Near the bow of a pool robot sits a hollow ball, which shows the driver where the front is and adds lift when the bow is pushed under; this is its top half. The lower half, of ABS, is 52 mm across at the level seam, with a lip that stands 1.2 mm above the seam, 49.8 mm across outside and 47.9 mm inside. The joint has to stay watertight for good at a hand's depth and under a student's grip, this half should add at least 28 g of net lift, and we make 10,000 boats a year.

A hemisphere of 52 mm displaces 36.8 cm³. With a 1.2 mm wall it weighs about 5 g in ABS, so it lifts nearly 32 g net when it is fully under. A thicker wall would soon eat up that margin.

ABS also suits the joint: solvent cement fuses it to the lower half, which a snap or a thread would not make tight. The rim is stepped for this. Inside it a recess 1.3 mm deep leaves a skirt 1.0 mm thick, which goes over the other half's lip with 0.1 mm of room for cement. The lip centres the halves, and the skirt hides the lip from outside; the seam still shows as a fine line round the ball.

Water pressure is no load to speak of: at 0.3 m depth the wall sees about 0.003 MPa. The grip on the dome is to be tested by hand. The half is injection moulded, parted and gated at the seam, and the plain core draws straight out.

The model, in OpenSCAD:

```openscad
// Ball upper half.

$fn = 180;

BALL_D = 52;
BALL_WALL = 1.2;
BALL_LIP = 1.2;
BALL_SKIRT = 1;
eps = 0.01;

recess = BALL_D / 2 - BALL_SKIRT;

module half_profile() {
    difference() {
        intersection() {
            circle(d = BALL_D);
            square(BALL_D);
        }
        circle(r = BALL_D / 2 - BALL_WALL);
        translate([0, -eps])
            square([recess, BALL_LIP + 0.1 + eps]);
    }
}

rotate_extrude()
    half_profile();
```
